Please design the main member of a four-legged castor stand for a display rack. It carries two opposite castors and the middle of the stand. Take the stand's vertical axis and the floor as datum.

- The post's flat flange, 96 mm across, sits on top at 185 mm above the floor. Two M6 screws pass down through your part at 37.5 mm either side of the axis. Each runs in a steel spacer of 9.525 mm outside diameter, fixed in your part.
- The castors stand on the same line, 190 mm either side. Each stem screws upward into a 15.875 mm square plug, 10 mm long, fixed in your part with its lower face 61 mm above the floor.
- Two single legs of 19.05 mm square section butt against your part's sides at the axis, level with its top.

Each castor pushes up with as much as 110 N, and its wheel can trail 14 mm further out. Indoor use; 10,000 a year.

Both castors and the flange can share one piece of tube, so no weld in this member carries the legs' bending. I choose mild steel S235 square tube, 19.05 mm with a 1.4 mm wall. Its 16.25 mm inside takes the plug with about 0.2 mm a side, its flat top seats the flange, and its flat sides match the side legs.

It is rotary-draw bent at both ends to a centre-line radius of 57 mm, three times the tube. That leaves 57 mm of straight leg below each bend for the clamp and the plug.

The 9.8 mm spacer holes are drilled through both walls after bending, in a jig. They lie about 90 mm from the bends, where the walls are still flat. The section through a hole is the weakest: 110 N x 167 mm over 290 mm³ gives 63 MPa, well under the yield of 235 MPa. The piece is powder coated after welding.

CAD program (CadQuery, mm):

```python
"""Base bow. The origin is on the stand's axis, at the centre line of the level tube, 175.475 mm above the floor."""

import cadquery as cq

TUBE = 19.05
TUBE_WALL, TUBE_CORNER = 1.4, 2
BASE_TOP, LEG_END, LEG_REACH = 185, 61, 190
LEG_BEND = 3 * TUBE
LEG_DROP = BASE_TOP - TUBE / 2 - LEG_END
BOLT_CIRCLE = 75
SPACER_HOLE = 9.8
holes = (-1, 1)

path = (
    cq.Workplane("XZ")
    .moveTo(-LEG_REACH, -LEG_DROP)
    .lineTo(-LEG_REACH, -LEG_BEND)
    .tangentArcPoint((-LEG_REACH + LEG_BEND, 0), relative=False)
    .lineTo(LEG_REACH - LEG_BEND, 0)
    .tangentArcPoint((LEG_REACH, -LEG_BEND), relative=False)
    .lineTo(LEG_REACH, -LEG_DROP)
    .wire()
)


def bar(size, corner):
    section = cq.Sketch().rect(size, size).vertices().fillet(corner)
    return cq.Workplane("XY", origin=(-LEG_REACH, 0, -LEG_DROP)).placeSketch(section).sweep(path)


tube = bar(TUBE, TUBE_CORNER).cut(bar(TUBE - 2 * TUBE_WALL, TUBE_CORNER - TUBE_WALL))

spacer_holes = (
    cq.Workplane("XY")
    .pushPoints([(side * BOLT_CIRCLE / 2, 0) for side in holes])
    .circle(SPACER_HOLE / 2)
    .extrude(TUBE / 2, both=True)
)

result = tube.cut(spacer_holes)
```
